- Leads a filter case onto its foam seal as the user lowers it, unseen, into a fume extractor. One stands along each long side: 6,000 a year.
- Datum: top of the steel fan deck, z 0; the case's centreline, y 0. All in mm.
- Case: 386 long, about 4 kg. Seated, its underside lies at z 7. There it is 190 wide, with edges rounded by 2.4; from z 10.4 up it is 192 wide.
- It may arrive 17 off centre and must end within about 1.
- The foam seal lies on the deck out to y 78.
- The cabinet wall's inner face is at y 132. A cable rises through the deck 200 from the middle of the case's length.
- The deck is 1.2 thick and bears some 400 N from the seal, so it would gain from stiffening here.

A sloping strip does the whole job with one bend. It leans 30 degrees from upright and rises 40 mm, so its top stands about 23 mm further out than its foot and still catches a case that is 17 mm off. Where the seated case ends, about 1 mm of play is left.

The foot is 13 mm wide and points inward, under the case. There the welding electrodes reach it from the open middle of the deck, without the slope in their way. It ends at y 79, 1 mm short of the seal. Welded down over 360 mm, the bent strip also works as a rib for the thin deck, and it stops 20 mm before the cable's axis.

I make it from 0.91 mm DC01 steel, laser-cut and bent, and it is powder-coated together with the deck.

The model, in FreeCAD:

```python
"""Side guide.

Here x points outward from the case and y runs along it. x 0, the bend's outer corner before rounding,
stands 92 mm from the case's centreline (the brief's y 92); z 0 is the top of the deck.
"""

from math import cos, radians, sin, tan

import FreeCAD as App
import Part
from FreeCAD import Vector

THIN = 0.91
BEND_R = 1.5
THIN_CORNER = BEND_R + THIN
GUIDE_FOOT = 13
GUIDE_H = 40
GUIDE_LEAN = 30
SIDE_GUIDE = 360
length = SIDE_GUIDE

lean = radians(GUIDE_LEAN)
top_x = GUIDE_H * tan(lean)
inner_x = -THIN * tan(radians(90 - GUIDE_LEAN) / 2)


def nearest_edge(shape, point):
    return min(shape.Edges, key=lambda e: e.CenterOfMass.distanceToPoint(point))


profile = [
    (-GUIDE_FOOT, 0),
    (0, 0),
    (top_x, GUIDE_H),
    (top_x - THIN * cos(lean), GUIDE_H + THIN * sin(lean)),
    (inner_x, THIN),
    (-GUIDE_FOOT, THIN),
]
points = [Vector(x, -length / 2, z) for x, z in profile]
guide = Part.Face(Part.makePolygon(points + points[:1])).extrude(Vector(0, length, 0))

# inside and outside of the bend
guide = guide.makeFillet(BEND_R, [nearest_edge(guide, Vector(inner_x, 0, THIN))])
guide = guide.makeFillet(THIN_CORNER, [nearest_edge(guide, Vector(0, 0, 0))])

result = guide
Part.show(result)
```
